- Closes the open side of a wheel arm's gearbox and forms the arm's outer pivot.
- Datum: arm's pivot axis and the motor's face; x rearward, y up, z outward.
- Gearbox rim: at z 12.5; its cavity is the belt line round radii 11.38 at the pivot and 18.58 at the axle (53.95, −4).
- Screw bosses for 2.2 mm screws: (−11.9, −10), (0, 25), (73.7, 5.2). A spring pulls 16 N on the second.
- Two 2 mm gear pins at (14.5, −1.1) and (32.4, −2.4), ending at z 14.5.
- Axle: 4.95 mm, ending at z 12.7, in a 5 × 8 × 4 bush at z 9 to 13; up to 30 N.
- Motor pinion: pressed on its shaft, outer face at z 6.8; it must not walk off.
- Outer pivot seat: 8.3 mm bore, from z 16.9 to 19.4; the arm swings 28°.
- Household dust and hair. Yearly need: 300,000.

The cover has to hold the far ends of pins and axle in line with the gearbox, so it is a moulded ABS plate with every seat in one piece. A flat sheet-metal plate would need the bosses added.

The plate is 2 mm thick. Both pin seats and the bush seat are blind, under pads that add 1 mm outside, so hair has no way in there. The bush sits in a boss that reaches 3.5 mm into the box.

A post on the pivot axis stops 0.4 mm short of the pinion and keeps it on its shaft. The outer pivot is an 8 mm stub in the 8.3 mm seat, behind a 12 mm shoulder that takes the side thrust. The stub is cored to a wall of about 1.8 mm. The shoulder round the core is still 3.8 mm thick, nearly twice the plate, so it cools last and may sink a little.

A 0.6 mm lip round both ends locates the cover in the cavity. Its outer face has radii of 11.3 and 18.5, which leaves about 0.08 mm of play all round. With radii 0.15 mm smaller the play would be 0.23 mm, and only the pressed pins would keep the cover in line. An ear ties the free end of the spring's boss to the plate, so the 16 N does not hang on a cantilever.

CAD program (FreeCAD, mm):

```python
"""Left gear cover. x and y start at the robot's middle and the floor, so the arm's pivot axis stands at (-46.95, 38); z starts at the motor's face."""

import math
import FreeCAD as App
import Part
from FreeCAD import Vector

WALL = 2
RIB = 2.4  # thickness of the wall that carries the outer pivot
GRIP = 2.5
TIGHT, PIN_TIGHT = 0.09, 0.02  # interference of a moulded press fit, and of a thin pin that shoulders hold
SMALL = 2.2  # thread-forming screws
CLEAR = {SMALL: 2.6}
BOSS = {SMALL: 5.2}
WHEEL_R = 34
WHEEL_DROP = 25
AXLE_Y = 7  # the axle's place behind the robot's middle
PINION = 12
STAGES = ((0.5, 46), (0.6, 48), (0.8, 42))  # module and wheel of each stage
CENTRES = [module * (PINION + teeth) / 2 for module, teeth in STAGES]
ARM = sum(CENTRES)
PIVOT_Z = 38
ARM_ANGLE = math.degrees(math.asin((WHEEL_R - PIVOT_Z) / ARM))
PIVOT_Y = AXLE_Y - ARM * math.cos(math.radians(ARM_ANGLE))
ARM_SWING = ARM_ANGLE - math.degrees(math.asin((WHEEL_R - WHEEL_DROP - PIVOT_Z) / ARM))
CASE_X, CASE_DEPTH = 127.5, 12.5
CASE_NOSE, CASE_TAIL = 13.2, 20.4
STUB_R = 4
OUTER_WALL_X = 144.5
LUG_REACH, LUG_R, EAR_REACH = 15.5, 3.2, 25
BUSH = (5, 8, 4)
PIN_D, PIN_LENGTH, PIN_FLOOR = 2, 14, 0.5


def polar(reach, angle, about=(0, 0)):
    return (about[0] + reach * math.cos(math.radians(angle)), about[1] + reach * math.sin(math.radians(angle)))


def disc(radius, at, z0, z1, draft=0):
    """A round, true to size at z0, drawn to z1 and narrowing on the way by its draft."""
    base, way, height = Vector(*at, z0), Vector(0, 0, z1 - z0), abs(z1 - z0)
    if draft:
        return Part.makeCone(radius, radius - height * math.tan(math.radians(draft)), height, base, way)
    return Part.makeCylinder(radius, height, base, way)


def hull(*circles):
    """The outline that a belt would take round these circles (centre, radius), counterclockwise."""
    ways = [math.degrees(math.atan2(b[1] - a[1], b[0] - a[0]) - math.acos((r - s) / math.dist(a, b))) for (a, r), (b, s) in zip(circles, circles[1:] + circles[:1])]
    edges = []
    for k, (centre, radius) in enumerate(circles):
        start, (next_centre, next_radius) = ways[k - 1], circles[(k + 1) % len(circles)]
        arc = [Vector(*polar(radius, start + (ways[k] - start) % 360 * t, centre), 0) for t in (0, 0.5, 1)]
        edges.append(Part.Arc(*arc).toShape())
        edges.append(Part.LineSegment(arc[2], Vector(*polar(next_radius, ways[k], next_centre), 0)).toShape())
    return Part.Face(Part.Wire(edges))


def block(face, z0, z1):
    return face.translated(Vector(0, 0, z0)).extrude(Vector(0, 0, z1 - z0))


PIVOT = (PIVOT_Y, PIVOT_Z)
TRAIN = [polar(sum(CENTRES[:k]), ARM_ANGLE, PIVOT) for k in range(4)]  # motor, first gear, second gear, axle
LUG_ANGLE = 180 + math.degrees(math.asin(LUG_R / LUG_REACH)) + ARM_SWING  # at full drop the lug's top is level with the pivot axis, where it stops the arm
LUG, EAR = polar(LUG_REACH, LUG_ANGLE, PIVOT), polar(EAR_REACH, 90, PIVOT)
CASE_SCREWS = [LUG, EAR, polar(CASE_TAIL + 1.4, 25, TRAIN[3])]


def arm_outline(grow=0.0):
    return hull((PIVOT, CASE_NOSE + grow), (TRAIN[3], CASE_TAIL + grow))


PINION_WIDTH = 4.4
top = CASE_DEPTH + WALL
stub_end = OUTER_WALL_X + RIB - CASE_X

# the plate, with the stop lug ahead of the pivot, the boss behind the axle and the ear
plate = block(arm_outline(-0.1), CASE_DEPTH, top)
lug = block(hull((LUG, LUG_R - 0.2), (polar(10, LUG_ANGLE, PIVOT), 2 - 0.2)), CASE_DEPTH, top)
boss = disc(BOSS[SMALL] / 2, CASE_SCREWS[2], CASE_DEPTH, top)
ear = block(hull((PIVOT, 9), (EAR, 4.5)), CASE_DEPTH, top)

# fits the cavity's rim, which draft widens by 0.18
rim = block(arm_outline(-WALL + 0.1), CASE_DEPTH - 0.6, CASE_DEPTH)
rim = rim.cut(block(arm_outline(-WALL - 0.5), CASE_DEPTH - 0.6, CASE_DEPTH))
rim = rim.cut(Part.makeBox(AXLE_Y - 6 - (PIVOT_Y + 4), 100, 0.6, Vector(PIVOT_Y + 4, 0, CASE_DEPTH - 0.6)))

cover = plate.multiFuse([
    lug,
    boss,
    ear,
    rim,
    disc(BUSH[1] / 2 + 1.8, TRAIN[3], CASE_DEPTH, CASE_DEPTH - 3.5, 1),
    disc(1.6, PIVOT, CASE_DEPTH, WALL + PINION_WIDTH + 0.8, 1),  # keeps the pinion on its shaft
    *[disc(3, at, top, top + 1) for at in TRAIN[1:3]],
    disc(9, TRAIN[3], top, top + 1),
    disc(STUB_R + 2, PIVOT, top, OUTER_WALL_X - CASE_X - 0.1),
    disc(STUB_R, PIVOT, top, stub_end),
]).removeSplitter()

# the hollow in the stub
cover = cover.cut(disc(STUB_R - 1.8, PIVOT, top, stub_end, -1))

# a seat that grips: straight at its floor, and opening toward its mouth
seat_r = (BUSH[1] - TIGHT) / 2
seat_mouth = CASE_DEPTH - 3.5
seat_floor = seat_mouth + BUSH[2]
cover = cover.cut(disc(seat_r, TRAIN[3], seat_floor, seat_floor - GRIP))
cover = cover.cut(disc(seat_r, TRAIN[3], seat_floor - GRIP, seat_mouth, -1.5))

# pins and screws
for at in TRAIN[1:3]:
    cover = cover.cut(disc((PIN_D - PIN_TIGHT) / 2, at, CASE_DEPTH, PIN_FLOOR + PIN_LENGTH + 0.1))
for at in CASE_SCREWS:
    cover = cover.cut(disc(CLEAR[SMALL] / 2, at, CASE_DEPTH, top))

result = cover.removeSplitter()
Part.show(result)
```
